Service staff reach a robot's last drive through a round opening on top of its wrist. This part closes it. Heights are from the seat in the opening, on the barrel's axis.

- The opening is Ø60 down to the seat at z 0. Inside the seat is a Ø56 bore, whose ledge has its underside at z −4.
- The wrist is a Ø75 barrel with a 16 mm corner radius and a flat top at z 4. The cover must carry on that shape.
- Cables may rise to z 0 within 24 mm of the axis.
- It goes on from above and comes off for service, with no visible fasteners.
- It carries no load beyond a hand leaning on it.
- White, dry indoor use, 1,000 a year.

A curved white cover without visible fasteners suits an ABS moulding with its own snap hooks, and 1,000 a year can carry a small mould.

The shell is 1.6 thick and follows the barrel's corner. Left alone, that curve would meet the seat in an edge only 0.4 wide, so a foot 1.1 wide gives it something to stand on. Its rim is Ø59.7, leaving 0.15 a side in the opening.

Two hooks, 3 wide and 1.1 thick, reach under the ledge. At their corners, where the round ledge reaches furthest in, the barbs overlap it by 0.35 and the catches pass 0.05 below its edge. Bending a hook that far over the 5.16 mm from root to barb strains the root by 1.5 × 1.1 × 0.35 / 5.16² = 2.2%, acceptable for a cover that is seldom opened. That holds only with the 0.5 radius where each hook's outer face meets its root: a sharp corner would multiply the strain there and invite a crack.

Square catches would hold until they break, so these slope at 30° to the hook's length. Bending a hook takes 3 × 1.1² × 2200 × 0.022 / (6 × 5.16) = 5.7 N, and with friction of 0.6, usual for ABS on metal, such a slope lets go at 5.7 × (0.58 + 0.6) / (1 − 0.6 × 0.58) = 10.3 N, or 21 N for both. The flush rim gives no grip, so service staff draw the cover off with a 40 mm suction cup on its smooth flat top. That pulls about 60 N, of which hooks 6 wide would take 41 N, a thin margin for a worn cup. Drawing it off unharmed is still to be tested. The foot is cut back by 0.5 at the hooks, to keep their roots from growing into a thick lump. The hooks' backs have 1° of draft, and slides in the mould form the barbs.

The model, in FreeCAD:

```python
"""Wrist cap. The top of the wrist's barrel; two hooks catch under the ledge. Its seat lies on z = 0."""

import math
import FreeCAD as App
import Part
from FreeCAD import Vector

J6_Z = 173
SKIN = 75
WRIST_TOP, WRIST_CORNER = 244, 16
CAP_D, CAP_PLAY, CAP_SEAT_Z = 60, 0.3, 240  # the cap over J6's drive
CAP_BORE, CAP_LEDGE_Z, HOOK_W, HOOK_T, HOOK_BARB = 56, 236, 3, 1.1, 0.35
CAP_FOOT, HOOK_ROOT = 1.1, 0.5  # the cap's foot, which stops short of the hooks' roots so that no lump sinks there
CATCH_SLOPE, ROOT_RADIUS = 30, 0.5  # degrees to the hook's length, so that the cap can be drawn off; and the round that keeps the root from cracking
LIGHT_WALL = 1.6


def polyline(points, y=0):
    """Straight edges through points (x, z)."""
    return Part.makePolygon([Vector(x, y, z) for x, z in points]).Edges


def round_edge(x, z, radius, degrees, y=0):
    """A quarter circle about (x, z), with its middle at the given angle."""
    return Part.Arc(*[Vector(x + radius * math.cos(math.radians(a)), y, z + radius * math.sin(math.radians(a)))
                      for a in (degrees - 45, degrees, degrees + 45)]).toShape()


def revolved(edges):
    return Part.Face(Part.Wire(edges)).revolve(Vector(0, 0, 0), Vector(0, 0, 1), 360)


def wrist_barrel(wall=0.0):
    """The upright barrel that holds J6, with its rounded top."""
    r, corner, z = SKIN / 2 - wall, WRIST_CORNER - wall, WRIST_TOP - wall
    return revolved(polyline([(r - corner, z), (0, z), (0, J6_Z), (r, J6_Z), (r, z - corner)])
                    + [round_edge(r - corner, z - corner, corner, 45)])


HOOK_X, HOOK_CATCH = CAP_BORE / 2 - 0.3, CAP_LEDGE_Z - CAP_SEAT_Z - 0.05  # the hooks' outer faces, and where their catches pass the ledge's edge
HOOK_BACK = (HOOK_X - HOOK_T, HOOK_ROOT), (HOOK_X - HOOK_T + 0.12, HOOK_CATCH - 2)  # with 1 degree of draft
LEDGE_X = math.sqrt(CAP_BORE ** 2 - HOOK_W ** 2) / 2  # the round ledge's edge, at the hooks' corners


def catch_z(x):
    """The sloping face of the catches."""
    return HOOK_CATCH - (x - LEDGE_X) / math.tan(math.radians(CATCH_SLOPE))


barb, rim, top = LEDGE_X + HOOK_BARB, CAP_D - CAP_PLAY, HOOK_ROOT + 1.5

cap = wrist_barrel().cut(wrist_barrel(LIGHT_WALL)).translated(Vector(0, 0, -CAP_SEAT_Z))
cap = cap.common(Part.makeCylinder(rim / 2, WRIST_CORNER))
foot = revolved(polyline([(rim / 2 - CAP_FOOT, 0), (rim / 2, 0), (rim / 2, CAP_FOOT), (rim / 2 - 2 * CAP_FOOT, CAP_FOOT),
                          (rim / 2 - CAP_FOOT, 0)]))
cap = cap.fuse(foot).removeSplitter()
cap = cap.cut(Part.makeBox(CAP_D, 2 * HOOK_W, HOOK_ROOT, Vector(-CAP_D / 2, -HOOK_W, 0)))

side = -HOOK_W / 2
outline = polyline([*HOOK_BACK, (HOOK_X, HOOK_CATCH - 2), (barb, catch_z(barb) - 0.4), (barb, catch_z(barb)), (HOOK_X, catch_z(HOOK_X)),
                    (HOOK_X, HOOK_ROOT - ROOT_RADIUS)], side)
outline.append(round_edge(HOOK_X + ROOT_RADIUS, HOOK_ROOT - ROOT_RADIUS, ROOT_RADIUS, 135, side))
outline += polyline([(HOOK_X + ROOT_RADIUS, HOOK_ROOT), (CAP_D / 2 - 1, HOOK_ROOT), (HOOK_X, top), (HOOK_X - HOOK_T - 0.1, top), HOOK_BACK[0]], side)
hook = Part.Face(Part.Wire(outline)).extrude(Vector(0, HOOK_W, 0))

result = cap.multiFuse([hook, hook.mirror(Vector(0, 0, 0), Vector(1, 0, 0))]).removeSplitter()
Part.show(result)
```
